On the right side of a CO2 dryer one plate holds the gas inlet and two exhausts, all 43 mm above a frame rail 25 mm wide; 40 plates are needed a year. Measured rearward from the inlet's axis, the exhausts are at 152 and 246 mm, M4 threads 8 mm from the rail's outer edge at -22, 22, 128 and 228 mm, and another part's 40 mm wide foot is screwed to the same rail at 198 mm. The inlet fitting has a 15.8 mm barrel and the exhausts 13.6 mm threads, each kept from turning by a 32 mm wide retainer with an M4 screw 24 mm in front of the port's axis, the rearmost one 15 degrees below that line, and a tug of 200 N on the supply hose acts up to 82 mm outside the plate.

A tug on the supply hose is the load that counts. Pulling down at 82 mm, 200 N gives 16,400 N mm, which I let the 44 mm between the two screws beside the inlet carry alone. In 4 mm sheet that is 16,400 / 117 mm³ = 140 MPa. In 3 mm it would be 248 MPa, and 304 yields near 205 MPa.

The plate is an angle: a foot on the rail and an upright 63 mm high. The upright ends 20 mm above the ports' axes, enough to back the retainers' 16 mm radius. One 306 mm long piece keeps all three ports in line.

A notch 44 mm wide and 12 mm high lets the other part's foot through with 2 mm on each side, and so divides the plate's own foot in two.

The ports are plain holes of 16.2 and 14 mm. Three tapped holes take the retainers' screws, so no loose nuts are needed behind the plate. Stainless steel suits the cold, wet exhausts, and cutting and bending need no tooling.

CAD program (CadQuery, mm):

```python
"""Port plate: z = 0 on the rail's top, y rearward with the inlet's axis at 52, x outward with the rail's outer edge at 203."""

import math

import cadquery as cq

CLEAR = {3: 3.4, 4: 4.5, 6: 6.6}
BULKHEAD_HOLE = 14
NECK_HOLE = 16.2
FRAME_X = 203
FRAME_TOP = 812
SERVICE_Z, INLET_Y, COOL_EXHAUST_Y, VENT_EXHAUST_Y = 855, 52, 204, 298
VALVE_RAIL_Y = 250
VALVE_RAIL_W = 40
PORT_PLATE_X, PORT_PLATE_T, PORT_PLATE_Y, PORT_PLATE_RIM = 180, 4, (10, 316), 20
PORT_PLATE_SCREWS = [(195, y) for y in (INLET_Y - 22, INLET_Y + 22, 180, 280)]
RETAINER_ARM = 24
VENT_TURN = math.radians(45 - 60)  # the rearmost fitting is turned by 45 degrees, and its retainer sits one step of the hexagon, 60 degrees, back from that
RETAINER_SCREWS = [
    (y - RETAINER_ARM * math.cos(turn), SERVICE_Z + RETAINER_ARM * math.sin(turn))
    for y, turn in ((INLET_Y, 0), (COOL_EXHAUST_Y, 0), (VENT_EXHAUST_Y, VENT_TURN))
]


def holes(plane, d, places):
    """Cutters through one thickness of the plate."""
    return plane.pushPoints(places).circle(d / 2).extrude(PORT_PLATE_T)


(front, rear), port_z = PORT_PLATE_Y, SERVICE_Z - FRAME_TOP
inner_x, top, end_x = PORT_PLATE_X + PORT_PLATE_T, port_z + PORT_PLATE_RIM, FRAME_X - 1

# A folded strip, with an inside radius of one thickness
part = (
    cq.Workplane("XZ", origin=(0, front, 0))
    .polyline([
        (PORT_PLATE_X, 0),
        (end_x, 0),
        (end_x, PORT_PLATE_T),
        (inner_x, PORT_PLATE_T),
        (inner_x, top),
        (PORT_PLATE_X, top),
    ])
    .close()
    .extrude(-(rear - front))
)
middle_y = (front + rear) / 2
part = part.edges(cq.selectors.NearestToPointSelector((inner_x, middle_y, PORT_PLATE_T))).fillet(PORT_PLATE_T)
part = part.edges(cq.selectors.NearestToPointSelector((PORT_PLATE_X, middle_y, 0))).fillet(2 * PORT_PLATE_T)

rail_notch = cq.Workplane("XY", origin=(PORT_PLATE_X, VALVE_RAIL_Y, 0)).box(
    FRAME_X - PORT_PLATE_X, VALVE_RAIL_W + 4, 12, centered=(False, True, False)
)

wall = cq.Workplane("YZ", origin=(PORT_PLATE_X, 0, 0))
foot = cq.Workplane("XY")

result = (
    part.cut(rail_notch)
    .cut(holes(wall, BULKHEAD_HOLE, [(y, port_z) for y in (COOL_EXHAUST_Y, VENT_EXHAUST_Y)]))
    .cut(holes(wall, NECK_HOLE, [(INLET_Y, port_z)]))
    .cut(holes(wall, 4, [(y, z - FRAME_TOP) for y, z in RETAINER_SCREWS]))
    .cut(holes(foot, CLEAR[4], PORT_PLATE_SCREWS))
)
```
